Three stubs on each side of a robot's hull carry its complete running-gear frame. Distances run outward from the hull wall's outer face, in mm.

1. Behind the face are the 3 mm wall and a box post 30 deep. A 30.3 hole runs through all of it. Everything is welded steel.
2. The frame slides on from outside. Its tube has a 25 bore and reaches from 60 to 150; its ends are 42 across.
3. A washer with a spigot reaching 4.5 into the tube's outer end must clamp the tube, not the stub. Its M12 countersunk screw reaches in to 125.5.
4. Worst load 4 kN upward, at 105.
5. All three stubs of a side must enter their tubes together.
6. The hull must stay sealed. 360 a year.

Welding will pull the stubs out of line, so the journals can't be finished beforehand. I turn the piece from S355 with stock on journal, shoulder and end, and mill these on the welded hull, the three of a side in one set-up. The journal ends at 24.9 mm for the 25 mm bore.

A 30 mm shank goes through wall and post and stands 5 mm out inside for a weld. The 45 mm body outside gives a second weld at the wall and a shoulder for the tube at 60 mm.

A blind bore of 20 mm, 88 deep from the inner end, saves 0.2 kg and keeps the hull closed. The hollow shank is the weakest section: 420 N m gives 197 MPa, ignoring the help of the outer weld. The journal's root sees 119 MPa.

The journal stops at 145 mm, 0.5 short of the washer's spigot, so the screw clamps the tube. The M12 thread is 28 mm deep.

CAD program (OpenSCAD, mm):

```openscad
// Stub axle.

$fn = 96;

EDGE = 0.5;  // chamfer on turned edges
LEAD = 1;  // lead-in of seats and shaft ends
HULL_HALF = 270;
WALL = 3;
POST_D = 30;
STUB_SPIGOT = 30;
STUB_D = 45;
STUB_PROUD = 5;
STUB_TAP = 28;
STUB_BORE = [20, 88];  // diameter, depth
TRACK_X = 375;
PLATE_IN = 35;
PLATE_T = 6;
PLATE_OUT = PLATE_IN + PLATE_T;
BOSS_H = 4;
FRAME_HALF = PLATE_OUT + BOSS_H;
TUBE_BORE = 25;
STUB_JOURNAL = TUBE_BORE - 0.1;  // journals and bores are both machined after welding
WASHER_SPIGOT = 4.5;

STUB_L = TRACK_X - FRAME_HALF - HULL_HALF;
STUB_ROOT = -(WALL + POST_D + STUB_PROUD);
STUB_END = STUB_L + 2 * FRAME_HALF - WASHER_SPIGOT - 0.5;

TAP_D = 12;
eps = 0.01;

// Half the section of the axle, from the blind bore round to the journal end.
module stub_section() {
    floor_z = STUB_ROOT + STUB_BORE[1];
    polygon([
        [0, floor_z],
        [STUB_BORE[0] / 2, floor_z],
        [STUB_BORE[0] / 2, STUB_ROOT],
        [STUB_SPIGOT / 2 - LEAD, STUB_ROOT],
        [STUB_SPIGOT / 2, STUB_ROOT + LEAD],
        [STUB_SPIGOT / 2, 0],
        [STUB_D / 2, 0],
        [STUB_D / 2, STUB_L - EDGE],
        [STUB_D / 2 - EDGE, STUB_L],
        [STUB_JOURNAL / 2, STUB_L],
        [STUB_JOURNAL / 2, STUB_END - LEAD],
        [STUB_JOURNAL / 2 - LEAD, STUB_END],
        [0, STUB_END]
    ]);
}

// Countersunk hole for the thread, down from z = 0.
module tap_hole() {
    translate([0, 0, -STUB_TAP])
        cylinder(d = TAP_D, h = STUB_TAP + eps);
    translate([0, 0, -EDGE])
        cylinder(r1 = TAP_D / 2, r2 = TAP_D / 2 + EDGE + eps, h = EDGE + eps);
}

module stub() {
    difference() {
        rotate_extrude() stub_section();
        translate([0, 0, STUB_END]) tap_hole();
    }
}

stub();
```
